A robot's wired flange and its force sensor have different screw circles. Design the piece that joins them, centred and always at the same angle.

Datum: the common axis and the flange's front face. The flange has a 25 mm recess, 2.5 deep, and four M4 threads, 9 deep, on 54 mm at 0°, 90° and so on. A slot for a 3 mm dowel lies at radius 26, 165°. The sensor is 80 mm across, with a 25 mm spigot 2 mm long. Its four M4 screws come from the front on 66 mm at 45° and stand 8 mm out of its back. Its dowel slot is at radius 30, 20°.

The worst load is the sensor's limit of 200 N, sideways, 89 mm in front of the flange. Every gram here counts against payload. Dry hall; 1,500 a year.

A disc with a spigot behind and a recess in front centres both neighbours. It is turned from 6061 bar in line with its axis, and the holes follow on the mill. Aluminium keeps it light.

The rear spigot is 24.97 mm and 2 mm long, the front recess 25 mm and 2.5 deep, so neither bottoms. An 18 mm bore runs through the middle.

Two sets of screws set the thickness of 10 mm. Those into the flange have heads sunk 4.5 mm, clear of the sensor, over 5.5 mm of metal. The sensor's own screws need 8 mm of thread, and get it in holes tapped right through. The 200 N make 200 × 0.089 = 18 N m, about 330 N on the outermost flange screw, which is light for an M4.

Two reamed 3 mm holes take the dowels that fix the angle. The disc is 80 mm across, like the sensor, which leaves 5 mm of metal outside the sensor's threads. At 90 mm, the 5 mm of rim outside the sensor would carry nothing and take 36 g from the payload.

The model, in OpenSCAD:

```openscad
// Sensor adapter.

$fn = 192;

eps = 0.1;
play = 0.03;
lead = 0.5;  // lead-in chamfers
outer_lead = 0.8;

adapter_d = 80;  // diameter, as the sensor's
thick = 10;
tool_register = 25;
spigot = 2;
bore_d = 18;
recess = 2.5;

// rings of screws
adapter_screws_pcd = 54;
sensor_screws_pcd = 66;
screw_count = 4;
sensor_screws_first = 45;
thread = 4;
clear = 4.5;
well_d = 8;
well_depth = 4.5;

dowel_d = 3;
rear_dowel = [26, 165];  // radius, angle
sensor_dowel = [30, 20];

module polar(r, angle) {
    rotate([0, 0, angle]) translate([r, 0, 0]) children();
}

module ring(pcd, count, first = 0) {
    for (k = [0 : count - 1])
        polar(pcd / 2, first + 360 * k / count) children();
}

module through_hole(d) {
    translate([0, 0, -eps]) cylinder(d = d, h = thick + 2 * eps);
}

// A disc of the tool: a spigot behind, a recess in front.
module spacer() {
    r = adapter_d / 2;
    spigot_r = (tool_register - play) / 2;
    bore_r = bore_d / 2;
    recess_r = tool_register / 2;
    floor_z = thick - recess;

    rotate_extrude()
        polygon([
            // outside
            [spigot_r - outer_lead, -spigot],
            [spigot_r, -spigot + outer_lead],
            [spigot_r, 0],
            [r - outer_lead, 0],
            [r, outer_lead],
            [r, thick - outer_lead],
            [r - outer_lead, thick],
            // inside
            [recess_r + lead, thick],
            [recess_r, thick - lead],
            [recess_r, floor_z],
            [bore_r + lead, floor_z],
            [bore_r, floor_z - lead],
            [bore_r, -spigot + lead],
            [bore_r + lead, -spigot]
        ]);
}

difference() {
    spacer();

    // wired flange screws
    ring(adapter_screws_pcd, screw_count) {
        through_hole(clear);
        translate([0, 0, thick - well_depth])
            cylinder(d = well_d, h = well_depth + eps);
    }

    // sensor screws
    ring(sensor_screws_pcd, screw_count, sensor_screws_first)
        through_hole(thread);

    // dowels
    for (p = [rear_dowel, sensor_dowel])
        polar(p[0], p[1]) through_hole(dowel_d);
}
```
